- Catches grit that a brush roller throws backward in a floor scrubbing robot; taken out and rinsed daily.
- Datum: the floor under the roller's axis, at the middle of its length; x along the roller, y rearward, z up.
- Roller: 90 mm diameter, 370 long, axis at z 45. It is drawn out along x, past the tray's end.
- End sheets: inner faces at x ±195. Each has two M4 screw tips, 5 mm long, at y 55, z 14 and z 30, on which the tray hangs. One sheet comes off for access.
- Roof of the hood: z 39.5.
- A rubber ramp leads grit up to z 16 and is bonded to the tray's front.
- The next part behind stands at y 68; keep 5 mm off the floor.
- Load: wet grit only. Water must drain out.
- 1,000 a year.

This is a long open trough, and 1,000 a year justify a mould. ABS stands water and detergent and is stiff enough at 2 mm. The tray is 389 mm long, 0.5 mm short of the sheets at each end, and 26 mm wide at the top. Its walls lean 1 degree, so it leaves the mould upward.

The front wall stops at z 18, just over the ramp, so the grit drops in behind it. The rear wall goes up almost to the hood's roof and stops what flies. Its top is at z 39, 0.5 mm under the roof, and the tray drops another 0.25 mm on its screws, so 0.75 mm parts them. With the top at z 39.5, like the roof, only the 0.25 mm would be left. Mouldings this long can warp by more than that, and the tray would rub or jam as it slides. The end walls are cut back along a slope that clears the roller by about 2 mm; without that the roller couldn't be pulled out past them.

Two 4.5 mm holes in each end slip over the screw tips, so the tray needs no fastener of its own. They lie across the mould's draw, so each end needs a side core that pulls out before the tray is lifted. Nine 2 mm holes in the floor let the water out. Below the front lip it holds only about 385 × 21 × 10 mm, or 0.08 litres, which is why it must be emptied often.

CAD program (FreeCAD, mm):

```python
"""Debris tray. It hangs on four pins, and slides out with the roller once the end plate is off. Water drains through its floor.

The roller's axis lies at y = -138 here: add 138 to y for the brief's datum. x and z are the same.
"""

import math
import FreeCAD as App
import Part
from FreeCAD import Vector

SIDES = (1, -1)  # left, right
X, Z = Vector(1, 0, 0), Vector(0, 0, 1)
DRAFT = 1
ROLLER_Y = -138
CHEEK_X = 195
JET_PITCH = 20
JET_COUNT = 18
BIN_Y, BIN_CREST, BIN_TOP, BIN_WALL, BIN_PINS = (-101, -75), 18, 39, 2, ((-83, 14), (-83, 30))  # the debris tray; its top stays 0.5 under the hood's roof


def tan(degrees):
    return math.tan(math.radians(degrees))


def rod(at, way, d, length):
    """A cylinder from a point along a direction."""
    return Part.makeCylinder(d / 2, length, at, way)


def rounded(z, xs, ys, radius):
    """The wire of a rounded rectangle at that height, between two values of x and of y."""
    (x0, x1), (y0, y1), r = xs, ys, radius
    return Part.Wire([
        Part.makeLine(Vector(x0 + r, y0, z), Vector(x1 - r, y0, z)),
        Part.makeCircle(r, Vector(x1 - r, y0 + r, z), Z, 270, 360),
        Part.makeLine(Vector(x1, y0 + r, z), Vector(x1, y1 - r, z)),
        Part.makeCircle(r, Vector(x1 - r, y1 - r, z), Z, 0, 90),
        Part.makeLine(Vector(x1 - r, y1, z), Vector(x0 + r, y1, z)),
        Part.makeCircle(r, Vector(x0 + r, y1 - r, z), Z, 90, 180),
        Part.makeLine(Vector(x0, y1 - r, z), Vector(x0, y0 + r, z)),
        Part.makeCircle(r, Vector(x0 + r, y0 + r, z), Z, 180, 270),
    ])


def both(half):
    return (-half, half)


def bore(points, d, z=(-50, 700)):
    """Upright holes at those (x, y)."""
    return [rod(Vector(x, y, z[0]), Z, d, z[1] - z[0]) for x, y in points]


CLEAR = {3: 3.4, 4: 4.5, 5: 5.5, 6: 6.6, 8: 9}  # ISO 273, medium
HOOD_X = CHEEK_X - 0.5
HOOD_LOW = 6
JETS = [(k - (JET_COUNT - 1) / 2) * JET_PITCH for k in range(JET_COUNT)]


def bin_body(inset=0):
    low = HOOD_LOW + inset
    wires = []
    for z in (low, BIN_TOP):
        step = inset + (BIN_TOP - z) * tan(DRAFT)
        wires.append(rounded(z, both(HOOD_X - step), (BIN_Y[0] + step, BIN_Y[1] - step), 4 - step))
    body = Part.makeLoft(wires, True, True)
    if inset:
        body = body.makeFillet(inset / 2, [e for e in body.Edges if e.CenterOfMass.z < low + 0.1])
    return body


def bin_mouth():
    x = HOOD_X + 40
    points = [(ROLLER_Y, BIN_CREST), (BIN_Y[0] + 4, BIN_CREST), (BIN_Y[0] + 11, BIN_TOP + 1), (ROLLER_Y, BIN_TOP + 1)]
    profile = Part.makePolygon([Vector(-x, y, z) for y, z in [*points, points[0]]])
    return Part.Face(profile).extrude(X * (2 * x))


def bin_openings():
    return [rod(Vector(s * (HOOD_X - 4), y, z), Vector(s, 0, 0), CLEAR[4], 40) for s in SIDES for y, z in BIN_PINS]


tray = bin_body()
for tool in (bin_body(BIN_WALL), bin_mouth(), *bin_openings()):
    tray = tray.cut(tool)
for hole in bore([(x, sum(BIN_Y) / 2) for x in JETS[::2]], 2, (0, BIN_CREST)):
    tray = tray.cut(hole)

result = tray.removeSplitter()
Part.show(result)
```
